- Housing for the front spindle bearing of a coil winding machine, in its welded headstock; 40 a year.
- Datum: the outer face of the headstock's 20 mm wall, on the spindle axis. The wall's hole is 200.2 mm. Inside, four ribs 35 mm high will brace the housing.
- Taper roller bearing 32216: its outer ring, 140 mm across and 28 mm wide, is a press fit, with its back 43 mm in from the datum.
- The cap seats on the datum face. It has a 139.96 mm spigot, 5 mm deep, that should slide in, and six M10 screws on a 174 mm circle that reach 15 mm in.
- The spindle is 78 mm thick behind the bearing. It is put in from outside with its keys fitted, whose corners lie on an 83.2 mm circle.
- Loads: about 15 kN radial, and 3 kN inward along the axis.
- The seat must line up with the rear bearing, 490 mm behind. Grease has to stay at the bearing.

Welding would pull a finished bearing seat out of line, so this boss is turned from S355 with stock, welded in and stress-relieved. Only then is it bored and tapped in the headstock.

- **Body:** 200 mm outside and 60 mm long, flush with the wall outside. It stands 40 mm out inside, which leaves 5 mm beyond the ribs for their welds.
- **Seat:** 139.955 mm, so the ring is held by 0.045 mm. The load presses on it with 15,000 / (140 x 28) = 3.8 MPa.
- **Mouth:** the outer 10 mm is bored to 140 H7, which leaves the cap's spigot 0.04 mm to slide in. If the seat's 139.955 mm ran right out to the face, the spigot would be 0.005 mm too big. The ring begins 15 mm in and keeps its whole seat.
- **Shoulder:** 43 mm deep and open to 124 mm. It takes the inward thrust.
- **Grease:** a room 6 mm deep lies behind the shoulder, then an 84 mm bore closes it in. That bore leaves 3 mm round the spindle and still passes the keys' corners with 0.4 mm to spare.
- **Threads:** six M10, 20 mm deep. On their 174 mm circle they leave 8 mm of steel outside and 12 mm toward the bearing.

The model, in FreeCAD:

```python
"""Front boss."""

import math

import FreeCAD as App
import Part
from FreeCAD import Vector

CUP_PRESS = 0.045
HEAD_L = 860
PLATE_T = 20
BOSS_IN = 40
BOSS_THREAD_L = 20
GREASE_ROOM = 6
MOUTH_L = 10  # bored to H7 for the cap's spigot; the bearing's ring begins 15 in
FRONT_BEARING = (80, 140, 35.25, 33, 28)  # ISO 355, 32216: bore, outside, width, cone, cup
FRONT_BOSS_D = 200
FRONT_CUP_X = 817
FRONT_CAP_CIRCLE = 174
SPINDLE_CAP_SCREWS = 6


def polar(r, angle):
    return Vector(r * math.cos(math.radians(angle)), r * math.sin(math.radians(angle)), 0)


def bolt_circle(d, count):
    return [polar(d / 2, k * 360 / count) for k in range(count)]


PITCH = {3: 0.5, 4: 0.7, 5: 0.8, 6: 1, 8: 1.25, 10: 1.5, 12: 1.75, 16: 2, 20: 2.5}


def drill(shape, places, d, depth):
    return shape.cut([Part.makeCylinder(d / 2, depth, p - Vector(0, 0, depth)) for p in places])


def tap_blind(shape, places, m, depth):
    """A blind thread, its core hole two pitches deeper."""
    core, core_depth = m - PITCH[m], depth + 2 * PITCH[m]
    shape = drill(shape, places, m, depth)
    return drill(shape, places, core, core_depth)


def turned(start, d, end, edge=1):
    """A cylinder from z = start to z = end, both ends chamfered."""
    body = Part.makeCylinder(d / 2, end - start, Vector(0, 0, start))
    rims = [e for e in body.Edges if isinstance(e.Curve, Part.Circle)]
    return body.makeChamfer(edge, rims)


def lead_in(shape, places, d, size=1):
    return shape.cut([Part.makeCone(d / 2, d / 2 + size, size, p - Vector(0, 0, size)) for p in places])


def bearing_boss(d, length, bearing, seat_depth, circle):
    """Its outer face lies at z = 0; a close bore at the inner end keeps the grease in."""
    centre = [Vector(0, 0, 0)]
    body = turned(-length, d, 0)
    body = drill(body, centre, bearing[1] - CUP_PRESS, seat_depth)
    body = drill(body, centre, bearing[1], MOUTH_L)
    body = lead_in(body, centre, bearing[1], 1.5)
    body = drill(body, centre, bearing[1] - 16, seat_depth + GREASE_ROOM)
    body = drill(body, centre, bearing[0] + 4, length + 1)
    return tap_blind(body, bolt_circle(circle, SPINDLE_CAP_SCREWS), 10, BOSS_THREAD_L)


boss = bearing_boss(FRONT_BOSS_D, PLATE_T + BOSS_IN, FRONT_BEARING, HEAD_L - FRONT_CUP_X, FRONT_CAP_CIRCLE)

result = boss.removeSplitter()
Part.show(result)
```
